Under a robot's turning column hangs the flange of its reducer. This part is fixed there and pushes a sliding end stop round in the base. Radii are from the turning axis, depths downward from the flange's underside.

- Flange: outer radius 250 mm, with thirty M12 screws evenly spaced on a 468 mm circle. Some or all may be lengthened to hold this part.
- Inside radius 208 mm the reducer's body hangs down.
- The stop's radial faces begin at radius 255.5 mm and cover all depths down to 54 mm.
- Fixed steps in the base must be passed: one from radius 253 mm outward, 19 mm down, and a tall one from radius 305 mm outward.
- The base's top lies 33 mm down.
- Force in the worst hit, either way round: 207 kN.
- Greased, in a dusty hall.
- 1,000 a year.

Only 19 mm of depth are free over the low step, so a flat plate does the job: 15 mm thick, which leaves 4 mm. Screw heads of 12 mm under it end 27 mm down, clear of the base's top.

The nose reaches radius 300 mm, 5 mm short of the tall step, and spans 15° with radial flanks that lie flat on the stop. Its root is 65 mm wide. With the force about 28 mm further out it bends with 207,000 × 28 × 6 / (15 × 65²) = 550 MPa, too much for mild steel, so I take wear steel of 450 HB and cut it by laser.

The holding part is a fifth of a ring, from radius 212 to 250 mm, under six of the screws. They share 35 kN each, and the nose's offset brings the worst to some 45 to 50 kN, against about 70 kN for a plain 12 mm shank of grade 10.9. The nose sits midway between two screws.

CAD program (CadQuery, mm):

```python
"""Stop dog."""

import math
import cadquery as cq

CLEAR = 13.5  # for M12
CASE_BOLTS = (30, 468)  # count, circle
DOG_RADII = (212, 250)
DOG_NOSE = 300
DOG_HALF = 7.5
DOG_THICK = 15
DOG_SCREWS = 6


def polar(radius, angle):
    return radius * math.cos(math.radians(angle)), radius * math.sin(math.radians(angle))


# A piece of a ring, with a nose on +x whose flanks are radial.
inner, outer = DOG_RADII
count, bolt_circle = CASE_BOLTS
reach = 180 * DOG_SCREWS / count
root = DOG_HALF + 3
root_r = outer / math.cos(math.radians(root - DOG_HALF))
middle = (root + reach) / 2

plate = (
    cq.Workplane("XY")
    .moveTo(*polar(DOG_NOSE, -DOG_HALF))
    .lineTo(*polar(DOG_NOSE, DOG_HALF))
    .lineTo(*polar(root_r, DOG_HALF))
    .lineTo(*polar(outer, root))
    .threePointArc(polar(outer, middle), polar(outer, reach))
    .lineTo(*polar(inner, reach))
    .threePointArc((inner, 0), polar(inner, -reach))
    .lineTo(*polar(outer, -reach))
    .threePointArc(polar(outer, -middle), polar(outer, -root))
    .lineTo(*polar(root_r, -DOG_HALF))
    .close()
    .extrude(DOG_THICK)
)

# The corners of the nose and the roots of its flanks
nose_x = polar(outer, root)[0] + 1
plate = plate.edges("|Z").filter(lambda e: e.Center().x > nose_x).fillet(4)

# Screws
pitch_angle = 360 / count
span = (DOG_SCREWS - 1) * pitch_angle
result = (
    plate.faces(">Z")
    .workplane(origin=(0, 0, DOG_THICK))
    .polarArray(bolt_circle / 2, -span / 2, span, DOG_SCREWS)
    .hole(CLEAR)
)
```
